A thin tube runs through a hollow robot joint and turns with its output. At the tube's free end this hub carries the magnetic ring that tells the joint's angle. Heights are from the motor's rear plate.

- **Tube:** 10 mm outside, 8 mm bore, ending at 23.5, with a 2 mm cross hole at 21. Wires pass through it.
- **Ring:** 15.5 × 29 × 1.5 mm, bonded, underside at 17.2.
- **Bearing that centres the tube's end:** 20 mm bore, from 11.7 to 15.7. Its outer ring turns with the motor at 3,030 rpm.
- **Motor shaft:** 15 mm, ending at 14, with a 17.1 mm retaining ring from 11.4 to 12.4.
- **Motor's own magnetic ring:** turns round the hub at the same height, 30 mm bore.
- **Reader board:** from 20 to 21, with a 15.4 mm hole.
- The hub must come off for service, and return to the same angle and height.

Ring, bearing and tube must share one axis, or the reading wanders once a turn. So the hub is a single turned piece, in aluminium, which leaves the magnet's field alone.

A skirt of 19.99 mm slips into the bearing. Its 18 mm bore clears the shaft's retaining ring by 0.45 mm all round, and the hub's inner face stays 1.2 mm above the shaft's end.

The magnetic ring sits on a 29 mm flange, 1 mm thick, and is centred by a low 15.4 mm step. That leaves 0.5 mm to the motor's ring.

Above it the hub narrows to 14.6 mm and passes the reader board with 0.4 mm to spare. A shoulder inside, with an 8 mm bore, rests on the tube's end and sets the height without narrowing the way for the wires. One M2.5 set screw enters the tube's cross hole with its cone point, so the hub goes back at the same angle.

The part in OpenSCAD (millimetres):

```openscad
/*
Output encoder hub. Its skirt is centred by the tail bearing. Its shoulder rests on the wire tube's end, and the set screw's point sits in the tube's cross hole.
*/

$fn = 96;

SLIP = 0.04;  // the bore's play on the tube, on the diameter
BOND = 0.1;  // for adhesive, on the diameter
LEAD = 0.3;  // lead-in chamfer
TUBE_D = 10;
TUBE_BORE = 8;
TUBE_SEAT = 0.8;
OUTPUT_GRUB = 21;
OUTPUT_NECK = 14.6;
TUBE_END = 23.5;
TAIL_BEARING = [20, 22.2, 27, 4];  // 6704, centres the tube's end: bore, inner ring, outside, width
TAIL_BEARING_AT = 11.7;  // its underside
TAIL_PLAY = 0.01;  // the skirt's play in it
OUTPUT_SKIRT = 18;  // the skirt's bore
TRACK_AT = 17.2;
OUTPUT_TRACK = [15.5, 29];  // bore, outside
eps = 0.1;

bore = OUTPUT_TRACK[0];
outside = OUTPUT_TRACK[1];
journal = TAIL_BEARING[0] - TAIL_PLAY;
neck = OUTPUT_NECK;
top = TUBE_END + TUBE_SEAT;
under = TRACK_AT - 1;
skirt_end = TAIL_BEARING_AT + 0.3;

// Half a section about Z
module half_section() {
    polygon([
        // track flange and neck
        [outside / 2, under],
        [outside / 2, TRACK_AT],
        [(bore - BOND) / 2, TRACK_AT],
        [(bore - BOND) / 2, TRACK_AT + 0.8],
        [neck / 2, TRACK_AT + 1.2],
        [neck / 2, top - LEAD],
        [neck / 2 - LEAD, top],
        // shoulder and tube bore
        [TUBE_BORE / 2, top],
        [TUBE_BORE / 2, TUBE_END],
        [(TUBE_D + SLIP) / 2, TUBE_END],
        [(TUBE_D + SLIP) / 2, under - 1 + LEAD],
        [(TUBE_D + SLIP) / 2 + LEAD, under - 1],
        // skirt
        [OUTPUT_SKIRT / 2, under - 1],
        [OUTPUT_SKIRT / 2, skirt_end],
        [journal / 2 - LEAD, skirt_end],
        [journal / 2, skirt_end + LEAD],
        [journal / 2, under]
    ]);
}

difference() {
    rotate_extrude() half_section();

    // set screw
    translate([0, 0, OUTPUT_GRUB])
        rotate([0, 90, 0])
            cylinder(d = 2.5, h = neck / 2 + eps);
}
```
